- Job: ties together the two cheeks at the end of a pallet truck's pull rod, and keeps their pivot pin from turning or sliding.
- Datum: the middle of the pin.
- Cheeks: flat steel, inner faces 32 mm either side of the middle, with eyes of 21 mm radius about the pin, drawn out by 8 mm on the side away from the rod.
- Pin: 24.96 mm in diameter, with a 5 mm cross hole at its middle. A 5 mm spring pin goes through it, upright.
- Loads: the cheeks carry the rod's 40 kN pull themselves. Friction in the neighbouring bushes tries to turn the pin with about 50 N m.
- Place: under a fork, with the axis 30 mm above the floor, in dust.
- 400 a year.

Only the friction torque and the spacing of the cheeks load this part, so a plain turned tube of S355 does. It is 64 mm long, which sets the cheeks' distance when they are welded to its ends.

The bore is 25 mm for the pin, which leaves 0.04 mm of play. Welding can take that up, so sleeve and cheeks are first bored 0.5 mm under size, and reamed to 25 mm in line once they are welded. The outside is 36 mm, which leaves a ledge of at least 3 mm on each cheek's eye for the weld, and 1 mm chamfers at the ends help it in.

The wall is then 5.5 mm. The spring pin crosses both walls at the middle: 50 N m over 30.5 mm is 1.6 kN on each, or 60 MPa on 5 × 5.5 mm. Its hole goes right through, so that it can be driven out.

The part in CadQuery (millimetres):

```python
"""Crank sleeve, about the middle of the pin. Z runs along the pin; X, along which the spring pin goes, is upright on the truck."""

import cadquery as cq

ROLLER_W = 70
PIN_BORE = 25
BUSH_WALL = 1.5
LOCK_D = 5
CHEEK_T = 15
TANDEM_T = 10
ARM_PLAY = 1
SHIM_T, STEP = 2, BUSH_WALL + ARM_PLAY
TANDEM_IN = ROLLER_W / 2 + SHIM_T
ARM_IN = TANDEM_IN + TANDEM_T + STEP
CHEEK_IN = ARM_IN - STEP - CHEEK_T
CRANK_SLEEVE_D = 36


sleeve = (
    cq.Workplane("XY")
    .cylinder(2 * CHEEK_IN, CRANK_SLEEVE_D / 2)
    .edges("%CIRCLE")
    .chamfer(1)
    .faces(">Z")
    .workplane()
    .hole(PIN_BORE)
    .cut(cq.Workplane("YZ").circle(LOCK_D / 2).extrude(CRANK_SLEEVE_D, both=True))
)

result = sleeve
```
